- Holds a clear door shut; a fingertip slides it back.
- Datum: x = 0 at the door's middle, outward positive; y = 0 on the sliding face, into the box positive; z = 0 on the latch's centre line.
- Guide on the door: channel 20.9 mm high from x 106 to the door's edge at 217. Claws at x 122 and 201 reach 1.6 mm in from each side of the channel, 2.5 mm above the door.
- Finger window: x 143.5 to 166.5, z ±7.5. Its outer end may serve as a stop. A 0.8 mm groove leads to the edge from x 180.
- Spring: 3.2 mm across, seated on the door at x 114.5, 15.5 long when shut, 2.3 N rising to 5 N over a 4 mm stroke.
- Keeper: fixed edge at x 212.5, from y 2.25, up to 2 mm thick.
- The door must also latch when simply pushed shut.
- Fits left and right ends: 20,000 a year.

I make the latch as one polycarbonate moulding: a 2 mm plate, 107 x 20.4, which slides under the claws with 0.25 mm play a side.

The hook stands near the outer end. It reaches 2.5 mm behind the keeper, so the 4 mm stroke frees it with 1.5 mm to spare. Its gap takes the 2 mm keeper with a little play. The nose has a ramp 25 degrees from the closing direction, so pushing the door shut drives the latch back, and the spring throws it out again.

A finger enters a pocket of 15 x 14 mm, moulded as a box that bulges into the enclosure. From the pocket's rim a barb slopes 1.2 mm down into the door's window. It snaps in once as the latch is slid on, then meets the window's end and keeps the latch from leaving.

The spring lies in a 3.8 x 3.3 mm tunnel that guides its length. The shape is symmetrical about z = 0, so turning it end for end suits the other side.

CAD program (FreeCAD, mm):

```python
"""Door latch. x as on the door's right half, y = 0 on the sliding face, z = 0 on the latch's middle line."""

import math
import FreeCAD as App
import Part
from FreeCAD import Vector

PLAY = 0.5
BAYS = 4
BAY = 106
BAY_ROOM = BAYS * BAY / 2 + PLAY  # panels of 105 x 35 are drawn straight out, so clips and keepers stand no further in
DOOR_W = 434
LATCH_L = 107
LATCH_H = 20.4
LATCH_T = 2
LATCH_TRAVEL = 4
LATCH_X = DOOR_W / 2 - LATCH_L
POCKET_X, POCKET, POCKET_WALL = 155, (18, 17, 4), 1.5
BARB_L = 4
BARB_H = 1.2
SPRING_L = 15.5
SPRING_X, TUNNEL_W, TUNNEL_H = LATCH_X + LATCH_TRAVEL + PLAY, 3.8, 3.3
BOLT_W, BOLT_T, BOLT_GAP, BOLT_REACH, BOLT_PLAY, BOLT_RAMP = 5, 2.2, 2.6, 2.5, 0.8, 25
DRAFT = 1


def tan(degrees):
    return math.tan(math.radians(degrees))


def span(x0, x1, width, y0, y1, draft=0):
    """A block between its ends, centred on the middle line."""
    inset = (y1 - y0) * tan(draft)
    z = width / 2
    return Part.makeWedge(x0, y0, -z, -z + inset, x0 + inset, x1, y1, z, z - inset, x1 - inset)


def rounded(length, height, radius, y):
    """A rectangle with round corners."""
    x, z = length / 2, height / 2
    a, b = x - radius, z - radius
    m = radius * math.sqrt(0.5)
    corners = [
        [Vector(POCKET_X + px, y, pz) for px, pz in corner]
        for corner in (
            ((x, b), (a + m, b + m), (a, z)),
            ((-a, z), (-a - m, b + m), (-x, b)),
            ((-x, -b), (-a - m, -b - m), (-a, -z)),
            ((a, -z), (a + m, -b - m), (x, -b)),
        )
    ]
    edges = []
    for i, corner in enumerate(corners):
        edges.append(Part.Arc(*corner).toShape())
        edges.append(Part.LineSegment(corner[2], corners(i + 1)[0] if callable(corners) else corners[(i + 1) % 4][0]).toShape())
    return Part.Wire(edges)


def drafted(length, height, radius, y, depth):
    """A block with round corners that narrows toward the back."""
    inset = depth * tan(DRAFT)
    return Part.makeLoft([
        rounded(length, height, radius, y),
        rounded(length - 2 * inset, height - 2 * inset, radius - inset, y + depth),
    ], True, True)


def profile(points):
    """An outline in x and y, as wide as the bolt."""
    outline = Part.makePolygon([Vector(x, y, -BOLT_W / 2) for x, y in points + points[:1]])
    return Part.Face(outline).extrude(Vector(0, 0, BOLT_W))


def bolt(post):
    """The latch's hook. When the door is pushed shut, its ramp slides the latch back, and the spring throws it behind the keeper."""
    tip = BAY_ROOM + BOLT_REACH
    high = BOLT_GAP + PLAY + (tip - post) / tan(BOLT_RAMP)
    return profile([
        (post - BOLT_T, 0),
        (post, 0),
        (post, BOLT_GAP),
        (tip, BOLT_GAP),
        (tip, BOLT_GAP + PLAY),
        (post, high),
        (post - BOLT_T / 2, high),
    ]).common(span(post - 2 * BOLT_T, tip + BOLT_T, BOLT_W, 0, high, DRAFT))


length, height, depth = POCKET
post, rim, seat = BAY_ROOM - BOLT_PLAY, POCKET_X + length / 2 - POCKET_WALL, SPRING_X + SPRING_L

latch = span(LATCH_X, DOOR_W / 2, LATCH_H, 0, LATCH_T).cut(
    span(post, BAY_ROOM + BOLT_REACH, BOLT_W, -PLAY, LATCH_T + PLAY)
)

# finger pocket
latch = latch.fuse(
    drafted(length, height, POCKET_WALL + PLAY, LATCH_T, depth)
).cut(
    drafted(length - 2 * POCKET_WALL, height - 2 * POCKET_WALL, PLAY, 0, LATCH_T + depth - POCKET_WALL)
)

# tunnel of the spring
latch = latch.fuse(
    span(LATCH_X, seat + POCKET_WALL, TUNNEL_W + 2 * POCKET_WALL, LATCH_T, TUNNEL_H + POCKET_WALL, DRAFT)
).cut(span(LATCH_X - PLAY, seat, TUNNEL_W, 0, TUNNEL_H, DRAFT / 2))

# barb that keeps the latch in the door
barb = profile([(rim, 0), (rim + BARB_L, -BARB_H), (rim + BARB_L, 0)])

result = latch.fuse(barb).fuse(bolt(post).translated(Vector(0, LATCH_T, 0))).removeSplitter()
Part.show(result)
```
